A small two-stroke with its generator hangs between four spring isolators in a drone. Design what joins them.

Datum: the aircraft's centreline (x, positive to the left) and the crankshaft's axis (y, positive aft).

- Isolators: M4 threads, 22 mm across, at x ±104, y −33 and +19. Their tops share one level.
- Engine: four M5 threads at x −12 and 30, y ±24. Spacers bring them up to the isolators' level.
- The crank sensor's lead comes up at x 9, y −5.
- A stay for the exhaust pipe's far end attaches from above with an M4 screw at x −52, y +26.
- Engine module: 3.7 kg. A 2 g landing makes that 73 N.
- Vibration at 183 Hz, heat and oil.
- 100 a year.

All the fixing points share one level, so a flat plate does the job. I laser-cut it from 4 mm 6061-T6, and drill and tap its one thread in a jig.

It measures 226 x 76 mm. Across its width it covers the isolators' 22 mm tops; at its ends they stand out by 2 mm. Three windows take out about 56 g, and the middle one also lets the sensor's lead through.

The middle window leaves the narrowest section, 76 − 52 = 24 mm. Taking the load at x = 9, the isolators at x = −104 carry 73 x 95 / 208 = 33 N. At the engine bolts, 92 mm away, that makes 3.1 N m. The section modulus is 24 x 4² / 6 = 64 mm³, so the stress is 48 MPa. That leaves a good margin for vibration.

Isolators and engine get plain 4.5 and 5.5 mm holes. The stay's hole is tapped M4: 4 mm gives nearly six turns, enough for part of a light pipe, and no nut has to be held underneath.

The model, in CadQuery:

```python
"""Engine plate. Its underside is z = 0, and the crankshaft's axis, the brief's y = 0, lies at y = 245 here."""

import cadquery as cq

CLEAR = {2.5: 2.9, 3: 3.4, 4: 4.5, 5: 5.5}
ENGINE = (0, 245, 450)
ISOLATOR_X = 104
ISOLATOR_Y = (212, 264)
ENGINE_PLATE_T = 4
ENGINE_BOLTS = [(x, y) for x in (-12, 30) for y in (-24, 24)]
STAY_X, STAY_Y = -52, (271, 319)


def window(size, at=(0, 0), radius=4):
    return (
        cq.Workplane("XY")
        .center(*at)
        .rect(*size)
        .extrude(ENGINE_PLATE_T)
        .edges("|Z")
        .fillet(radius)
    )


ISOLATORS = [(x, y) for x in (-ISOLATOR_X, ISOLATOR_X) for y in ISOLATOR_Y]

middle = ENGINE[1]
plate = window((2 * ISOLATOR_X + 18, 76), (0, sum(ISOLATOR_Y) / 2), 8)
for size, at in (((52, 46), (-58, middle - 9)), ((26, 52), (9, middle - 6)), ((40, 40), (66, middle - 7))):
    plate = plate.cut(window(size, at, 8))

result = (
    plate.faces(">Z")
    .workplane(origin=(0, 0, 0))
    .pushPoints(ISOLATORS)
    .hole(CLEAR[4])
    .pushPoints([(x, middle + y) for x, y in ENGINE_BOLTS])
    .hole(CLEAR[5])
    .pushPoints([(STAY_X, STAY_Y[0])])
    .hole(4)
)
```
